Inside every joint of a robot arm, three leads turn out through a side opening. As the next joint moves, they twist. This part must hold them, so that neither twist nor weight reaches the plugs.

- Datum: the centre of a flat pad in the housing, 28 x 20 mm, with x toward the leads.
- The pad has two M2.5 threads at x = -5 mm, y = ±3.5 mm.
- The metal under the part ends at x = 5.5 mm in one joint size and 7.5 mm in the other. One part should fit both.
- The leads run along x, side by side, up to 7.5 mm wide in all. At x = 11 mm a cable tie 1.8 mm wide and 0.8 mm thick binds them.
- Pull: 5 N away from the pad.
- Bare edges mustn't cut the insulation.
- Yearly need: 3,000.

A flat tongue does the job. It's screwed to the pad and stands out past the metal, so a tie can go right round tongue and leads.

I cut it by laser from 1.5 mm acetal sheet. That needs no mould, and the plastic edge is kinder to insulation than sheet metal.

- The tongue is 24 x 14 mm. It ends at x = 15 mm, clear of the metal in both joint sizes.
- Two notches, 3 mm wide, hold the tie at x = 11 mm. They leave a neck of 7.7 mm, so the three leads lie flat beside each other and the tie can't slip off.
- Two 2.9 mm holes take the screws. One alone would let the twist turn the tongue.
- The weakest section is across these holes, 8.2 mm wide. The pull gives 5 × 16 / (8.2 × 1.5² / 6) = 26 MPa, less than half of acetal's strength.

The model, in OpenSCAD:

```openscad
// Lead anchor.

$fn = 96;

tie_wide = 1.8;
tie_thick = 0.8;

// holds the leads behind the side opening
anchor_wide = 14;
anchor_thick = 1.5;
anchor_ends = [-9, 15];
anchor_screws = [-5, 3.5];
tie_z = 11;
tie_span = 8.5;

screw_clear = 2.9;
eps = 0.01;

module rounded_rectangle(size, r) {
    offset(r = r)
        square([size[0] - 2 * r, size[1] - 2 * r], center = true);
}

// A tongue that stands out past the metal under it; the tie lies in its two notches.
module lead_anchor_face() {
    difference() {
        translate([(anchor_ends[0] + anchor_ends[1]) / 2, 0])
            rounded_rectangle([anchor_ends[1] - anchor_ends[0], anchor_wide], 2);
        for (side = [1, -1])
            translate([tie_z, side * anchor_wide / 2])
                rounded_rectangle([tie_wide + 1.2, anchor_wide - tie_span + tie_thick], 0.5);
    }
}

difference() {
    linear_extrude(height = anchor_thick)
        lead_anchor_face();
    for (side = [1, -1])
        translate([anchor_screws[0], side * anchor_screws[1], -eps])
            cylinder(h = anchor_thick + 2 * eps, d = screw_clear);
}
```
